In the base of a robot arm, a motor's mounting plate hangs 21 mm below the tail face of a reducer. This part keeps that gap at each of four M5 screws, which come up through the plate into the reducer and are pulled to 5.6 kN each.

Round each thread the reducer has a seat 9.96 mm across and 2 mm deep. The plate is 6061-T6 aluminium. Its slots are 5.5 mm wide and 8.5 mm long, because it slides 1.5 mm either way to tension a belt that pulls 200 N sideways. The parts must stay on the reducer by themselves while the motor is offered up from below. A belt runs nearby, so keep within 10 mm of the screw's axis. We need 2,400 a year.

A plain tube does this job, turned and parted off from free-cutting steel bar. It is 23 mm long: 21 mm of gap and 2 mm in the seat. Its 10 mm outside is 0.04 mm over the seat, so it presses in and stays there. The 5.8 mm bore passes the M5 screw freely.

With 0.3 mm chamfers, each end face keeps about 37 mm², so the screw loads the steel to 5,600 / 37 = 151 MPa. The plate is the softer side. Over the slot only some 27 mm² bears, or about 210 MPa, against a yield near 275 MPa for the aluminium.

Friction holds the belt's pull with ease: 4 × 5,600 × 0.15 = 3.4 kN against 200 N.

CAD program (OpenSCAD, mm):

```openscad
// Spacer.

$fn = 96;

SPACER_L = 21;
SPACER_D = 10;
SPACER_BORE = 5.8;
SPACER_SEAT = 2;
lead = 0.3;

// The half section, as (r, z): corners that stand out are chamfered.
module spacer_section() {
    outer = SPACER_D / 2;
    inner = SPACER_BORE / 2;
    top = SPACER_L + SPACER_SEAT;
    polygon([
        [inner + lead, 0],
        [outer - lead, 0],
        [outer, lead],
        [outer, top - lead],
        [outer - lead, top],
        [inner + lead, top],
        [inner, top - lead],
        [inner, lead]
    ]);
}

module spacer() {
    rotate_extrude() spacer_section();
}

spacer();
```
